Outer shell between a small robot's shoulder and elbow. Datum: the shoulder's axis, x toward the elbow, z up.
- Rear end enters a housing's opening at x = 50 to 52: 50.2 wide, 48.2 high, corners bevelled by 8.
- Inside it, a gear frame has cross walls 45.7 × 43.7 at x = 58 to 61 and 75 to 78, with 1.7 mm pilots from below at x = 59.5, y = ±8. Its front, up to 14 wide and 43.5 high, reaches x = 95.3, and a ledge 7 wide goes on from there to x = 107.
- Elbow: an upright 3 mm axle at x = 113. The forearm, 35 wide and 43 high with bevelled corners, swings 90° each way on it.
- Gears at z = −19.8 to −16.8: 13.5 mm radius round the axle, and 8.5 mm radius round x = 92.
- The elbow carries a bending moment of 0.21 N m.
- A column of 42 mm radius ends 27.8 mm below the datum. The arm dips 20° toward it.
- 1 a year.

I print it in PA12 as an eight-sided tube, 50 × 48 mm outside. Its 2 mm walls leave 0.15 to the frame, which it slides over from the front. Two countersunk screws from below hold it.

Swung square, the forearm reaches back to x = 95.5. The side walls therefore end at 95.2, and only the top and bottom go on, as ears 2.2 mm thick that narrow to a round nose beyond the axle. The ears are 45.8 mm apart from middle to middle, so the moment loads each with 0.21/0.0458 = 4.6 N, or 0.7 MPa on the axle's bore. Both bores are reamed to 3.05.

An end wall stiffens the mouth, with openings in the middle for the frame's front and for the gear round x = 92. A 14 mm radius is cleared round the axle for the other one. The lower rear edge is cut away to the column's shape, so that the arm can dip its full 20°. The outside is painted.

CAD program (build123d, mm):

```python
"""Upper arm."""

from math import acos, atan2, cos, hypot, pi, sin, tan
from build123d import *

SHOULDER_Z = 136  # the shoulder's axis above the underside of the robot's base
UPPER_L = 113  # shoulder to elbow
SHOULDER_RANGE = 20
WALL = 2
PLAY = 0.2  # between faces that pass each other
COLLAR_Z = 51
M = 0.5
SHAFT, AXLE = 2, 3
FIT, REAMED_OFF = 0.05, 0.02  # what a reamed bore is over its shaft, so that it passes the knurls; what a printed one is under that
FACE = 3
COLUMN_R = 42
COLUMN_TOP = 108.2
COLUMN_Z = COLLAR_Z + PLAY
HOOD_FRONT = 52
ARM_W, ARM_H, ARM_CHAMFER, ARM_END, ARM_NOSE, ARM_NOSE_R, EAR = 50, 48, (8, 8), 104, 124.5, 7, 2.2
WALL_3 = 58
ARM_SCREW_Y = 8
ELBOW_SECTOR = 52
ELBOW_IDLER = 32
IDLER_Z = -19.8
FORE_W = 35
FORE_H = 43
FORE_CHAMFER = (6.5, 4.7)
SMALL = (2.2, 1.7, 2.5, 4.7)
CUT = Mode.SUBTRACT
UP = (Align.CENTER, Align.CENTER, Align.MIN)
REAMED = []  # the bores of a printed piece that are reamed in a jig: mouth, way, diameter, depth


def block(xs, ys, zs, mode=Mode.ADD):
    with Locations(tuple(sum(span) / 2 for span in (xs, ys, zs))):
        Box(*(abs(b - a) for a, b in (xs, ys, zs)), mode=mode)


def both(half):
    return -half, half


def rounds(axis, spots, span, d, mode=Mode.ADD):
    """Bosses or holes along an axis, at the spots (the other two coordinates, in the order x, y, z)."""
    k = "xyz".index(axis)
    with Locations(*[Plane((*spot[:k], min(span), *spot[k:]), z_dir=[float(i == k) for i in range(3)]) for spot in spots]):
        Cylinder(d / 2, abs(span[1] - span[0]), align=UP, mode=mode)


def prism(axis, outline, span, mode=Mode.ADD):
    """An outline (points or a sketch, in the other two coordinates) extruded along an axis."""
    plane = {"x": Plane.YZ.offset(min(span)), "y": Plane.XZ.offset(-max(span)), "z": Plane.XY.offset(min(span))}[axis]
    faces = [Face(Wire.make_polygon(outline))] if isinstance(outline, list) else outline.faces()
    extrude([plane * face for face in faces], abs(span[1] - span[0]), dir=plane.z_dir, mode=mode)


def lead_in(axis, spots, mouth, way, d, size=0.3):
    """Chamfers the mouths of holes of diameter d that run from mouth along +axis (way 1) or -axis (way -1)."""
    k = "xyz".index(axis)
    with Locations(*[Plane((*spot[:k], mouth, *spot[k:]), z_dir=[way * float(i == k) for i in range(3)]) for spot in spots]):
        Cone(d / 2 + size, d / 2 - 0.1, size + 0.1, align=UP, mode=CUT)


def bores(axis, spots, span, d):
    """Through holes with a lead-in at the span's first end."""
    rounds(axis, spots, span, d, CUT)
    lead_in(axis, spots, span[0], 1 if span[1] > span[0] else -1, d)


def journals(axis, spots, span, d=SHAFT):
    """Bearings for a shaft of diameter d: printed small, and reamed to size."""
    bores(axis, spots, span, d + FIT - REAMED_OFF)
    k = "xyz".index(axis)
    REAMED.extend(([*spot[:k], span[0], *spot[k:]], [(i == k) * (1 if span[1] > span[0] else -1) for i in range(3)], d + FIT, abs(span[1] - span[0])) for spot in spots)


def countersunk(axis, spots, span):
    """Clearance holes for the countersunk screws, whose heads lie flush at the span's first end."""
    rounds(axis, spots, span, SMALL[2], CUT)
    lead_in(axis, spots, span[0], 1 if span[1] > span[0] else -1, SMALL[2], SMALL[0] - SMALL[2] / 2)


def octagon(w, h, chamfer, inset=0):
    slant = atan2(chamfer[1], chamfer[0])
    y, z = w / 2 - inset, h / 2 - inset
    a, b = w / 2 - chamfer[0] - inset * tan(slant / 2), h / 2 - chamfer[1] - inset * tan(pi / 4 - slant / 2)
    return [(y, b), (a, z), (-a, z), (-y, b), (-y, -b), (-a, -z), (a, -z), (y, -b)]


def nose(root, half, centre, r):
    """A lug that runs from a root of this half width, by tangents, round a circle on the x axis."""
    turn = atan2(half, root - centre) + (1 if root > centre else -1) * acos(r / hypot(half, root - centre))
    x, y = centre + r * cos(turn), r * sin(turn)
    tip = (centre - r if root > centre else centre + r, 0)
    return Face(Wire([*Wire.make_polygon([(x, y), (root, half), (root, -half), (x, -y)], close=False).edges(), Edge.make_three_point_arc((x, -y), tip, (x, y))]))


def column_room():
    """What the column takes of the housing and the upper arm at the lower end of the shoulder's range."""
    for angle in (SHOULDER_RANGE + 1, SHOULDER_RANGE - 5):
        with Locations(Rot(0, -angle, 0) * Pos(0, 0, COLUMN_Z - SHOULDER_Z)):
            Cylinder(COLUMN_R + 0.4, COLUMN_TOP - COLUMN_Z + 0.5, align=UP, mode=CUT)


swept = [(UPPER_L + y, z) for y, z in octagon(FORE_W, FORE_H, FORE_CHAMFER, -0.3)]
end_wall = UPPER_L - FORE_W / 2 - 2.1
ear = nose(ARM_END, 15.5, ARM_NOSE - ARM_NOSE_R, ARM_NOSE_R)
with BuildPart() as part:
    prism("x", octagon(ARM_W, ARM_H, ARM_CHAMFER), (HOOD_FRONT - WALL, ARM_END))
    prism("y", swept, both(ARM_W), CUT)  # the sides end 9 short, so that the elbow can swing its 90 degrees
    for side in (1, -1):
        prism("z", ear, (side * (ARM_H / 2 - EAR), side * ARM_H / 2))
    prism("x", octagon(ARM_W, ARM_H, ARM_CHAMFER, WALL), (HOOD_FRONT - WALL, end_wall), CUT)
    block((end_wall, end_wall + 4), both(7.4), both(ARM_H / 2 - WALL), CUT)
    block((end_wall, ARM_END), both(7.4), both(ARM_H / 2 - EAR), CUT)
    rounds("z", [(UPPER_L, 0)], both(ARM_H / 2 - EAR), M * (ELBOW_SECTOR + 4), CUT)
    block((end_wall, ARM_END), both(M * (ELBOW_IDLER + 3) / 2), (EAR - ARM_H / 2, IDLER_Z + FACE + PLAY), CUT)  # passes the idler
    column_room()
    for side in (1, -1):
        journals("z", [(UPPER_L, 0)], (side * ARM_H / 2, side * (ARM_H / 2 - EAR)), AXLE)
    countersunk("z", [(WALL_3 + 1.5, y) for y in both(ARM_SCREW_Y)], (-ARM_H / 2, 0))

result = part.part
```
